The remote of a toy drone has two two-way trim keys, each made of two separate halves placed end to end. You design the half; one shape serves all four places, 800,000 a year.

Take the dividing line between the halves as x 0, the key's length as +x, and the top of the switch's plunger as z 0. The plunger is 3.5 mm across, centred at x 3.7. It sinks 0.25 mm at 1.6 N and pushes the key back. Both halves share one slot in the shell, 12.9 x 4.2 mm at its lower end and 0.1 mm less at the top. The shell round the slot ends below at z 1.3. Its outer face is at z 5.3 for one pair and z 4.6 for the other.

The half mustn't fall out, mustn't hold the switch down at any tolerance, and should tell a thumb which way it trims.

Thumb force is small, so fit decides this part. It is moulded in ABS, which keeps its size. ABS wears only moderately, but a 0.25 mm stroke under a light thumb asks little of it.

The body is 6.1 x 3.7 mm and starts 0.1 mm from the dividing line. That leaves about 0.27 mm at each side of the slot and 0.2 mm between the halves. They can still slide together and touch, but at a friction coefficient of 0.5 it takes a sideways push of 1.6 / 0.5 = 3.2 N before one half drags the other's switch down. The body is 6.3 mm tall and stands 1 mm proud of the higher face, 1.7 mm of the lower one.

A 1 mm flange under the shell, wider than the slot by about 0.6 mm at each side, keeps the key in. The shell's underside is at 1.3 mm, so 0.3 mm remains above the flange. Tolerances use that up before the switch is ever held pressed.

A core 3.9 x 1.5 mm, open below, thins the body against sink marks. The plunger, 3.5 mm wide, bridges it and bears on both sides. A triangle raised 0.2 mm on top points away from the dividing line, and the top edges have a 0.3 mm chamfer.

CAD program (FreeCAD, mm):

```python
"""Trim key."""

import math
import FreeCAD as App
import Part
from FreeCAD import Vector

DRAFT = 0.7
PLAY = 0.2
KEY_L = 6.1
KEY_W = 3.7
KEY_TOP = 35.3
KEY_Z = 29


def outline(w, l, z, radius=0.0):
    """A w by l rectangle round the z axis, with rounded corners if there is a radius."""
    x, y = w / 2 - radius, l / 2 - radius
    corners = [(x, y), (-x, y), (-x, -y), (x, -y)]
    if not radius:
        points = [Vector(px, py, z) for px, py in corners]
        return Part.makePolygon(points + points[:1])
    arcs = [
        Part.makeCircle(radius, Vector(px, py, z), Vector(0, 0, 1), 90 * i, 90 * i + 90)
        for i, (px, py) in enumerate(corners)
    ]
    edges = []
    for i, arc in enumerate(arcs):
        before = arcs[i - 1]
        edges.append(Part.makeLine(before.valueAt(before.LastParameter), arc.valueAt(arc.FirstParameter)))
        edges.append(arc)
    return Part.Wire(edges)


def pad(w, l, root, tip, radius=0.0, draft=DRAFT):
    """A rectangular pad that is w by l at z = root and narrows by the draft toward z = tip."""
    inset = (tip - root) * math.tan(math.radians(draft))
    top_radius = radius - inset if radius else 0.0
    return Part.makeLoft(
        [outline(w, l, root, radius), outline(w - 2 * inset, l - 2 * inset, tip, top_radius)], True, True
    )


def prism(points, z0, z1):
    corners = [Vector(x, y, z0) for x, y in points]
    return Part.Face(Part.makePolygon(corners + corners[:1])).extrude(Vector(0, 0, z1 - z0))


def make_trim_key():
    """Half of a two-way key, bevelled round its top. The dividing line is at x = 0, and the top of the switch's plunger at z = KEY_Z, not at z = 0."""
    start, end = PLAY / 2, PLAY / 2 + KEY_L
    middle = Vector(start + KEY_L / 2, 0, 0)

    key = pad(KEY_L, KEY_W, KEY_Z, KEY_TOP, 0.5).translated(middle)
    key = key.makeChamfer(0.3, [e for e in key.Edges if e.CenterOfMass.z > KEY_TOP - 0.01])

    flange = Part.makeBox(end + 0.9 - start, KEY_W + 1.8, 1, Vector(start, -KEY_W / 2 - 0.9, KEY_Z))
    key = key.fuse(flange).removeSplitter()

    core = pad(KEY_L - 2.2, KEY_W - 2.2, KEY_Z, KEY_TOP - 1.4).translated(middle)
    key = key.cut(core)

    arrow = prism([(1.2, 0), (-0.8, 1), (-0.8, -1)], KEY_TOP, KEY_TOP + 0.2).translated(middle)
    return key.fuse(arrow).removeSplitter()


result = make_trim_key()
Part.show(result)
```
